Behind the two jaws of a blind riveter sits a sprung plunger. It keeps the jaws forward in their cone and leads the spent mandrel out to the rear. Distances run back from the jaws' rear rim, with the jaws closed.

- The jaws' rear end is 8 mm across and hollowed at 15 degrees.
- The plunger slides in a 10.4 mm bore, and moves back 3.8 mm when the jaws open fully.
- The spring is 8.5 mm outside, of 1 mm wire, 40 mm long when free, 2.15 N/mm. It bears on a cross pin at 46.1 mm. It should press with 15 to 20 N when the jaws are closed and stay under 30 N.
- The pin has a funnel, 6.8 mm wide, at that same distance. Mandrels up to 2.9 mm thick and at least 25 mm long must find it without catching on the coils.

100,000 a year; dust and a trace of oil.

The spring's load sets the length. For 18 N it must be 8.3 mm shorter than free, so its seat lies 14.4 mm behind the jaws' rim. With the pointed front, which reaches into the hollow jaws, that makes a body 15 mm long. At full opening the load rises to 26 N.

The body is 10 mm across, with 0.2 mm a side in its bore, and its front has the jaws' 15 degrees. A 3.6 mm hole runs right through, 0.7 mm over the thickest mandrel.

Behind the shoulder a 5.8 mm tail runs 12 mm into the spring's 6.5 mm inside and centres it. It also guides the mandrel: from the tail's end to the funnel is at most 19.7 mm, so a 25 mm mandrel is still held over 5 mm when its point arrives.

All of this is round and stepped one way, so I turn it from 11SMnPb30 bar in one chucking, then case harden and blacken it.

CAD program (FreeCAD, mm):

```python
"""Pusher. Its tail centres the spring, and guides a spent stem until the point is in the cross pin's funnel.
z runs back from the hole's front edge, which lies 0.6 mm ahead of the jaws' rear rim when they are closed."""

from math import radians, tan
import FreeCAD as App
import Part
from FreeCAD import Vector

STEM_HOLE = 3.6
REAR_BEVEL = 15
PUSHER_D, PUSHER_L, PUSHER_BORE, PUSHER_TAIL_D, PUSHER_TAIL_L, TAIL_CHAMFER = 10, 15, STEM_HOLE, 5.8, 12, 0.4

bevel, end = (PUSHER_D - PUSHER_BORE) / 2 * tan(radians(REAR_BEVEL)), PUSHER_L + PUSHER_TAIL_L

points = [Vector(r, 0, z) for r, z in [
    (PUSHER_BORE / 2, 0), (PUSHER_D / 2, bevel), (PUSHER_D / 2, PUSHER_L), (PUSHER_TAIL_D / 2, PUSHER_L),
    (PUSHER_TAIL_D / 2, end - TAIL_CHAMFER), (PUSHER_TAIL_D / 2 - TAIL_CHAMFER, end), (PUSHER_BORE / 2, end)]]
profile = Part.Face(Part.makePolygon(points + points[:1]))

result = profile.revolve(Vector(0, 0, 0), Vector(0, 0, 1), 360)
Part.show(result)
```
